The vehicle's controllers clip on to a standard 35 x 7.5 mm rail and need a base that can be fitted out on the bench and lowered in as one unit.

The bay is 347 x 197 mm, with a steel shelf as its floor. On the shelf stand four rubber isolators, 20 mm across and 15 mm high, with M6 sockets at 300 x 130 mm. The rail is 316 mm long and 1 mm thick, and has two 4.5 mm holes 300 mm apart. With its controllers it weighs 1.4 kg and builds 59 mm high. Cables may cross the bay from 86 mm above the shelf upward.

The base may sway on its rubber, but must not touch the bay's walls. The bay is dry. 30 a year.

A flat plate is enough for 1.4 kg, and the rail stiffens it along the middle. I use 4 mm galvanised sheet, laser-cut, and leave it unpainted in a dry bay.

The thickness comes from the rail's screws. M4 threads tapped straight into 4 mm hold as deep as their diameter, and an M4 x 5 screw through the 1 mm rail ends flush underneath. That saves nuts, which could not be reached once the plate is in.

At 330 x 160 mm the plate reaches 15 mm beyond the isolators' centres, so it covers their 20 mm heads, and it keeps 8.5 mm from the walls at each end for sway. Four 6.6 mm holes take the M6 screws from above. Isolators, plate and controllers add up to 78 mm, 8 mm below the cables' room.

The model, in FreeCAD:

```python
"""Control plate."""

import FreeCAD as App
import Part
from FreeCAD import Vector


def mirrored(*spots):
    """Each spot and its twin across the middle."""
    return [(side * x, y) for x, y in spots for side in (-1, 1)]


def grid(pitch_x, pitch_y, x=0, y=0):
    return [(x + i * pitch_x / 2, y + j * pitch_y / 2) for i, j in ((1, 1), (-1, 1), (-1, -1), (1, -1))]


CLEAR = {3: 3.4, 4: 4.5, 5: 5.5, 6: 6.6, 8: 9, 10: 11, 12: 13.5, 16: 17.5}
MOUNT = (330, 160, 4)
MOUNT_HOLES = grid(300, 130)
DIN_RAIL_HOLES = mirrored((150, 0))
holes = [(4, DIN_RAIL_HOLES)]

length, width, thickness = MOUNT
plate = Part.makeBox(length, width, thickness, Vector(-length / 2, -width / 2, -thickness))
corners = [e for e in plate.Edges if abs(e.CenterOfMass.z + thickness / 2) < 1e-6]
plate = plate.makeFillet(6, corners)

drills = []
for size, spots in ((CLEAR[6], MOUNT_HOLES), *holes):
    for x, y in spots:
        drills.append(Part.makeCylinder(size / 2, thickness + 2, Vector(x, y, -thickness - 1)))

result = plate.cut(drills)
Part.show(result)
```
